The motor's torque, up to 0.17 N m, enters a 65 mm mecanum wheel through this half of its hub, the one facing the car. Measure z from the wheel's middle toward the car: a 7 mm hexagon on the motor's coupling comes in along the axle and ends at z 4.5, a cap's 7.4 mm sleeve bears from the other side at z 2.5, and a 2.3 mm screw pulls the two together. The outer half meets this one at z 0 with five spigots, 4.6 across and 1 long, on radius 10.3, each bored for a 2.2 x 6.5 tapping screw with a 4.2 head, and a 3 x 1.3 key at radius 16; nine 2 x 34 pins on radius 26, rising toward the car at 45 degrees anticlockwise as seen from it, sit there with 13 mm barrels, and their free ends must enter here as the wheel closes. The pins' middles lie at z 0, one of them at the same angle as a spigot; the key, 1.2 high, stands opposite that spigot. Each year 8,000 are needed, for indoor use.

Moulded ABS suits the slanted pockets and the yearly number. The main question is how nine pins find their places at once. The pockets are therefore 2.08 wide, slip over the 2 mm pins, and flare by 15 degrees at the mouth. Lobes like fingers carry them, 0.9 clear of each barrel and 1.3 inside the tread. The pockets open toward the wheel's middle, the hexagon socket and the screw wells toward the car, so the mould pulls straight.

The hexagon socket is 6 deep with 0.08 of clearance on each flat and a lead-in at its mouth. Below it a 2 mm web is clamped between coupling and cap sleeve, so the screw's pull goes straight through and doesn't bend the hub's floor.

Five wells, 4.6 wide, sink the screw heads. They leave 1.6 of plastic between head and spigot recess. A 3.3 mm notch takes the key, so the halves close in one position only.

CAD program (CadQuery, mm):

```python
"""Inner hub A."""

import math
import cadquery as cq

WHEEL_D = 65
WHEEL_W = 30.5
ROLLERS = 9
ROLLER_ANGLE = 45
ROLLER_CIRCLE = 26  # radius to the middle of each pin
TYRE_L, TYRE_END_D = 27, 9.9
CORE_L = 28.8
ROLLER_PLAY, ROLLER_CLEAR = 0.4, 0.9  # at each end, with room for the nylon core to swell, and all round the barrel
PIN_D, PIN_L, PIN_CHAMFER = 2, 34, 0.2
POCKET_SLIP = PIN_D + 0.08
POCKET_PLAY, POCKET_END_PLAY, POCKET_THROAT, POCKET_LEAD = 0.06, 0.1, 9.7, 15  # below its throat a pocket flares by so many degrees
HUB_PARTING = 11
LOBE = [
    (HUB_PARTING, [(23.2, 4.6), (24.0, 7.1), (27.1, 7.8), (28.9, 10.1), (28.3, 13.0), (25.9, 15.1), (22.4, 16.3), (18.6, 17.3)]),
    (12.5, [(22.4, 4.8), (23.2, 7.4), (26.8, 8.2), (28.6, 10.2), (28.0, 12.8), (25.6, 14.8), (22.0, 15.8), (18.0, 16.5)]),
    (13.8, [(21.0, 5.2), (21.8, 8.0), (25.9, 9.0), (27.8, 10.6), (27.6, 12.6), (25.2, 14.3), (21.0, 15.0), (16.8, 15.5)]),
    (14.8, [(19.0, 5.8), (19.4, 9.2), (23.2, 10.3), (24.8, 11.1), (24.7, 12.0), (22.8, 12.8), (19.0, 13.6), (15.1, 14.1)]),
]
RING_R, DISH_R = 19.2, 17.9  # the flat ring on each face, and the dish inside it
SEAT_R, SEAT_H, DRUM_R = 15, 3, 17
HUB_FLOOR, HUB_WALL = 6.5, 1.8
HOLLOW = [(20.4, 7), (20, 12.2), (19, 13), (18.2, 13), (18.2, 16)]  # the rim is cored from inside
HUB_SCREWS, HUB_SCREW_R = 5, 10.3
BOSS_D, BOSS_SPIGOT, WELL_D, WELL_FLOOR = 4.6, 1, 4.6, 2.6
SOCKET_TOP, SOCKET_FLOOR, SOCKET_BACK, DRIVE_AF = 10.5, 4.5, 2.5, 7  # the coupling's hexagon socket
CAP_H = 5.5
CAP_GAP = 0.3
CAP_Z = HUB_FLOOR + CAP_GAP


def polar(r, angle):
    return r * math.cos(math.radians(angle)), r * math.sin(math.radians(angle))


def turned(*points):
    """A section (radius, height) revolved about z."""
    return cq.Workplane("XZ").polyline(points).close().revolve(360, (0, 0, 0), (0, 1, 0))


def rim_level(z, points):
    """The lobed rim's outline at one height."""
    ring = [
        cq.Vector(*polar(math.hypot(x, y), math.degrees(math.atan2(y, x)) + 360 / ROLLERS * k), z)
        for k in range(ROLLERS)
        for x, y in points
    ]
    return cq.Wire.assembleEdges([cq.Edge.makeSpline(ring, periodic=True, parameters=list(range(len(ring) + 1)))])


def rim_levels(upper):
    """The rim's outlines from its widest level to the face, or to the underside."""
    return [rim_level(z, points) for z, points in LOBE] if upper else [rim_level(2 * HUB_PARTING - z, points) for z, points in LOBE[:3]]


def pin_pocket(width):
    """Slot for the end of a pin: a roof along the pin, a stop for its tip, and three walls that flare at the mouth."""
    along, across = cq.Vector(*polar(1, ROLLER_ANGLE)), cq.Vector(*polar(1, ROLLER_ANGLE + 90))
    corner = along * (PIN_L / 2 + POCKET_END_PLAY) + across * (PIN_D / 2 + POCKET_PLAY)
    back = (along * (PIN_L / 2) - across * (PIN_D / 2 - PIN_CHAMFER)).x + POCKET_PLAY
    mouth, top, draft = 7, 13.5, 0.02
    flare = (POCKET_THROAT - mouth) * math.tan(math.radians(POCKET_LEAD))
    length = 3 * back / 4
    opening = cq.Sketch().rect(width + 2 * (draft + flare), length).vertices().fillet(0.6 + flare)
    slot = (
        cq.Workplane("XY", origin=(ROLLER_CIRCLE, back + draft + flare - length / 2, mouth))
        .placeSketch(opening)
        .extrude(POCKET_THROAT - mouth, taper=POCKET_LEAD)
        .faces(">Z")
        .wires()
        .toPending()
        .extrude(top - POCKET_THROAT, taper=0.6)
    )
    bounds = (
        cq.Workplane("YZ", origin=(ROLLER_CIRCLE, 0, 0))
        .polyline([(p.x, p.y) for p in (corner, corner - along * 6, corner - along * 6 - across * 6, corner - across * 6)])
        .close()
        .extrude(width, both=True)
    )
    return slot.intersect(bounds)


def roller_rooms(pocket):
    """What each roller and the end of its pin take out of a lobe; the room follows the barrel, and both are open toward the wheel's middle."""
    along, end = cq.Vector(0, *polar(1, ROLLER_ANGLE)), CORE_L / 2 + ROLLER_PLAY
    crown = WHEEL_D / 2 - ROLLER_CIRCLE
    sections = []
    for far in (0, end / 2, end):
        r = crown - (crown - TYRE_END_D / 2) * (2 * far / TYRE_L) ** 2 + ROLLER_CLEAR
        plane = cq.Plane(origin=cq.Vector(ROLLER_CIRCLE, 0, 0) + along * far, xDir=(1, 0, 0), normal=along)
        sections.append(
            cq.Workplane(plane)
            .moveTo(-r, 0)
            .threePointArc((0, -r), (r, 0))
            .lineTo(r + 0.5, 9)
            .lineTo(-r - 0.5, 9)
            .close()
            .val()
        )
    room = cq.Workplane(obj=cq.Solid.makeLoft(sections)).union(pin_pocket(pocket))
    return [room.rotate((0, 0, 0), (0, 0, 1), 360 / ROLLERS * k).solids().val() for k in range(ROLLERS)]


def hub_dish():
    """The section of a hub half's face, from the ring down to the floor."""
    face = WHEEL_W / 2
    return [(RING_R + 0.5, face - 0.8), (RING_R, face), (DISH_R, face), (SEAT_R + 0.3, CAP_Z + CAP_H), (SEAT_R, HUB_FLOOR + SEAT_H), (SEAT_R, HUB_FLOOR), (0, HUB_FLOOR)]


def hub_hollow():
    return turned((0, HOLLOW[0][1]), *HOLLOW, (0, HOLLOW[-1][1]))


def hub_shell(pocket):
    """What all hub halves share: lobed rim with the pins' pockets, dish and drum. Right-handed."""
    under = HUB_FLOOR - HUB_WALL
    rim = (
        cq.Workplane(obj=cq.Solid.makeLoft(rim_levels(True)))
        .union(cq.Workplane(obj=cq.Solid.makeLoft(rim_levels(False))))
        .cut(hub_hollow())
    )
    lobes = cq.Workplane(obj=rim.val().cut(*roller_rooms(pocket)).clean())
    return lobes.union(
        turned(*hub_dish(), (0, under), (SEAT_R + 0.2, under), (SEAT_R + 0.3, 0), (DRUM_R - 0.1, 0), (DRUM_R + 0.1, 11.5), (18.9, 13.4), (RING_R + 0.3, 13.4))
    )


def hub_socket():
    """The hexagon that the coupling drives."""
    return (
        cq.Workplane("XY", origin=(0, 0, SOCKET_TOP))
        .polygon(6, (DRIVE_AF + 2 * 0.08) / math.cos(math.radians(30)))
        .extrude(SOCKET_FLOOR - SOCKET_TOP, taper=0.7)
    )


under = HUB_FLOOR - HUB_WALL

# wells for the five screws
post = turned((0, 0), (WELL_D / 2 + 1.1, 0), (WELL_D / 2 + 1.2, under), (0, under)).val()
well = turned(
    (0, 0),
    (BOSS_D / 2 + 0.15, 0),
    (BOSS_D / 2 + 0.08, BOSS_SPIGOT),
    (1.2, BOSS_SPIGOT),
    (1.2, WELL_FLOOR),
    (WELL_D / 2, WELL_FLOOR),
    (WELL_D / 2 + 0.1, HUB_FLOOR),
    (0, HUB_FLOOR),
).val()
screws = cq.Workplane("XY").polarArray(HUB_SCREW_R, 0, 360, HUB_SCREWS)

hub = (
    hub_shell(POCKET_SLIP)
    .union(screws.eachpoint(lambda loc: post.moved(loc)))
    .cut(screws.eachpoint(lambda loc: well.moved(loc)))
    .union(turned((0, SOCKET_BACK), (5.3, SOCKET_BACK), (5.5, under + 1), (5.3, SOCKET_TOP), (0, SOCKET_TOP)))
    .cut(hub_socket())
    .cut(turned((0, SOCKET_TOP), (4.3, SOCKET_TOP), (3.3, SOCKET_TOP - 1), (0, SOCKET_TOP - 1)))  # lead-in
    .cut(cq.Workplane("XY").circle(1.3).extrude(SOCKET_TOP))
    .cut(cq.Workplane("XY").center(-(SEAT_R + DRUM_R) / 2, 0).rect(3, 3.3).extrude(1.5, taper=2))  # notch for the key
)

result = hub
```
